We need a rain cover for the electronics on top of a training drone, 150 a year, outdoors in sun and drizzle. Heights are from the upper plate's top face, radii from the hub axis.

It presses on a foam ring, radius 161 to 172 mm, 8 mm thick when free and 5.5 mm when squeezed. Four posts hold it down: radius 120 mm, on the x and y axes, tops 51.5 mm high, tapped M4 for thumb screws with 10 mm rubber rings. A stub antenna 8.2 mm across rises through it at x = −34, y = −127 mm, in a grommet made for a 12 mm hole in a 2 mm panel.

The boxes inside reach radius 156 mm at 17 mm high, and 23 mm high in the middle. A mast foot starts at radius 199 mm. Instructors take the cover off by hand.

At 150 a year a vacuum-forming tool pays and an injection mould doesn't. ASA stands sunlight, and a 2 mm wall suits the antenna's grommet.

Forming wants slopes, so the side leans in at 25° and runs through a 70 mm shoulder into a shallow crown, 83 mm high. The rim is 168 mm in radius, which lands inside the foam ring. At the height of the tallest outer box the inside is still about 160 mm in radius, so the 156 mm corners clear.

The four screws need flat seats, but the posts are much lower than the crown. Four benches are therefore sunk into the side with their tops 48 mm above the rim. They open outward and their walls slope at 20°, so the shell still lifts straight off its tool. One bench is 34 mm wider and takes the antenna as well. The holes are drilled after forming: 5.5 mm for the screws and 12 mm for the grommet.

CAD program (build123d, mm):

```python
"""Dome. z = 0 is the rim, 5.5 mm above the upper plate's top face."""

import math
from build123d import *

UP = (0, 0, 1)
BELOW = (Align.CENTER, Align.CENTER, Align.MAX)
CLEAR = {3: 3.4, 4: 4.5, 5: 5.5, 6: 6.6}  # ISO 273 medium
DOME_POST_R = 120
DOME_R, DOME_H, DOME_WALL = 168, 83, 2
DOME_SLOPE, DOME_CROWN_R, DOME_SHOULDER_R = 25, 700, 70
SEAT_H, SEAT_W, SEAT_SLOPE, SEAT_EDGE_R = 48, 28, 20, 5  # benches for the thumb screws and the stub antenna
STUB_AT = (-34, -127)
STUB_SEAL_HOLE = 12  # hole in the panel


def polar(r, angle):
    return r * math.cos(math.radians(angle)), r * math.sin(math.radians(angle))


DOME_POSTS = [polar(DOME_POST_R, 90 * k) for k in range(4)]


def facing(at, out):
    """A place on a face, with z pointing out of it."""
    return Plane(at, z_dir=out).location


def drill(at, out, d, depth):
    with Locations(facing(at, out)):
        Cylinder(d / 2, depth, align=BELOW, mode=Mode.SUBTRACT)


def dome_bench(inset, wider):
    """The room over a bench, open toward +x; the one with the antenna is `wider` toward -y."""
    lean = math.radians(SEAT_SLOPE)
    width = SEAT_W + 2 * inset * (1 / math.cos(lean) - math.tan(lean))
    with BuildPart() as scoop:
        with BuildSketch(Plane.XY.offset(SEAT_H - inset)), Locations((DOME_R, -wider / 2)):
            RectangleRounded(2 * (DOME_R - DOME_POST_R) + width, width + wider, width / 2 - 1)
        extrude(amount=DOME_H - SEAT_H, taper=-SEAT_SLOPE)
        fillet(scoop.edges().group_by(Axis.Z)[0], 4 + inset)
    return scoop.part


def dome_body(inset=0.0, below=0.0):
    """The dome as a solid: a cone, a shoulder and a crown, with four benches. It runs on for `below` under the rim."""
    slope = math.radians(DOME_SLOPE)
    foot = DOME_R - inset / math.cos(slope) + below * math.tan(slope)
    high = DOME_H + below
    with BuildPart() as body:
        with BuildSketch(Plane.XZ) as half:
            Polygon((0, -below), (foot, -below), (foot - high * math.tan(slope), DOME_H), (0, DOME_H + 1), align=None)
            with Locations((0, DOME_H - DOME_CROWN_R)):
                Circle(DOME_CROWN_R - inset, mode=Mode.INTERSECT)
            fillet(half.vertices().filter_by(lambda v: v.X > 1 and v.Y > 1), DOME_SHOULDER_R - inset)
        revolve(half.sketch.rotate(Axis.Z, 45), Axis.Z)
        add([Rot(0, 0, 90 * k) * dome_bench(inset, wider) for k, wider in enumerate((0, 0, 0, -STUB_AT[0]))], mode=Mode.SUBTRACT)
        fillet(body.edges(Select.NEW), SEAT_EDGE_R - inset)
    return body.part


with BuildPart() as dome:
    add(dome_body())
    add(dome_body(DOME_WALL, 1), mode=Mode.SUBTRACT)
    for x, y in DOME_POSTS:
        drill((x, y, SEAT_H), UP, CLEAR[5], DOME_WALL)
    drill((*STUB_AT, SEAT_H), UP, STUB_SEAL_HOLE, DOME_WALL)

result = dome.part
```
